Grease must stay in a joint's gearbox and out of the motor behind it. This part closes the gap between the fixed ring gear and the spinning rotor.

Datum: the floor of its seat in the ring gear; plus is rearward.

- Seat: 42.4 mm bore, 0 to 1.7 mm.
- Shaft seal: 12 × 16 × 3 mm, with its lip about 0.9 mm behind its front face. The lip must run on a 12 mm ground land from 0.6 to 2.2 mm.
- In front, planet pin heads sweep out to 16.2 mm radius and back to 0.5 mm.
- Behind, the rotor's face turns at 2.2 mm. Between 12.1 and 19 mm diameter it steps back to 4.7 mm.
- Rotor speed 4,200 rpm; no load but the seal's drag.
- It must come out for regreasing.
- 1,500 a year.

There are only 1.7 mm between pin heads and rotor, so the closing wall is 0.8 mm thick, from 0.9 to 1.7 mm. That leaves 0.4 mm to the pin heads and 0.5 mm to the rotor's face.

The seal is 3 mm wide and cannot fit in such a wall. An 18 mm collar carries it backward into the rotor's recess, with 0.5 mm of room around it and 0.4 mm at its end. The seal starts at 0.9 mm, so its lip runs at about 1.8 mm, on the ground land. A 0.4 mm shoulder with a 14 mm bore stops it at the rear.

The rim is 42.36 mm across. The 0.04 mm of play takes flange sealant, which holds the lid yet lets it be prised out. With almost no load, 6061 aluminium is enough. Rim and seal seat are turned in one chucking, to keep the lip true to the rotor.

The model, in build123d:

```python
"""Gear lid."""

import math
from collections import namedtuple
from build123d import *

Bearing = namedtuple("Bearing", "bore outside width")
BOND = 0.04  # off the rim's diameter, for flange sealant
EDGE = 0.15
LEAD = 0.3
Z_LID, Z_LID_WALL = 30.1, (31, 31.8)
LID_RIM = (40.4, 42.4)
LID_COLLAR = (18, 14, 0.4)  # outside, and the bore and thickness of the seal's shoulder
SEAL = Bearing(12, 16, 3)
LID_FRONT, LID_BACK = (z - Z_LID for z in Z_LID_WALL)
LID_L = LID_FRONT + SEAL.width + LID_COLLAR[2]
LID_OUTSIDE = [(LID_RIM[1] - BOND, 0, LEAD), (LID_RIM[1] - BOND, LID_BACK, EDGE), (LID_COLLAR[0], LID_BACK), (LID_COLLAR[0], LID_L, EDGE)]
LID_INSIDE = [(LID_RIM[0], 0), (LID_RIM[0], LID_FRONT), (SEAL.outside, LID_FRONT, LEAD), (SEAL.outside, LID_FRONT + SEAL.width), (LID_COLLAR[1], LID_FRONT + SEAL.width), (LID_COLLAR[1], LID_L)]


def chamfered(corners):
    """The closed run of (diameter, z) through these corners, with their chamfers cut."""
    run = []
    for before, corner, after in zip([corners[-1], *corners], corners, [*corners[1:], corners[0]]):
        size = corner[2] if len(corner) > 2 else 0
        for other in (before, after) if size else ():
            share = size / math.hypot((other[0] - corner[0]) / 2, other[1] - corner[1])
            run.append((corner[0] + (other[0] - corner[0]) * share, corner[1] + (other[1] - corner[1]) * share))
        if not size:
            run.append(corner[:2])
    return run


def section(outside, inside=None):
    """Half the section of a turned piece; outside and inside both run from front to rear."""
    inside = inside or [(0, outside[0][1]), (0, outside[-1][1])]
    with BuildSketch(Plane.XZ) as half:
        with BuildLine():
            Polyline([(d / 2, z) for d, z in chamfered(outside + inside[::-1])], close=True)
        make_face()
    return half.sketch


with BuildPart() as lid:
    revolve(section(LID_OUTSIDE, LID_INSIDE), Axis.Z)

result = lid.part
```
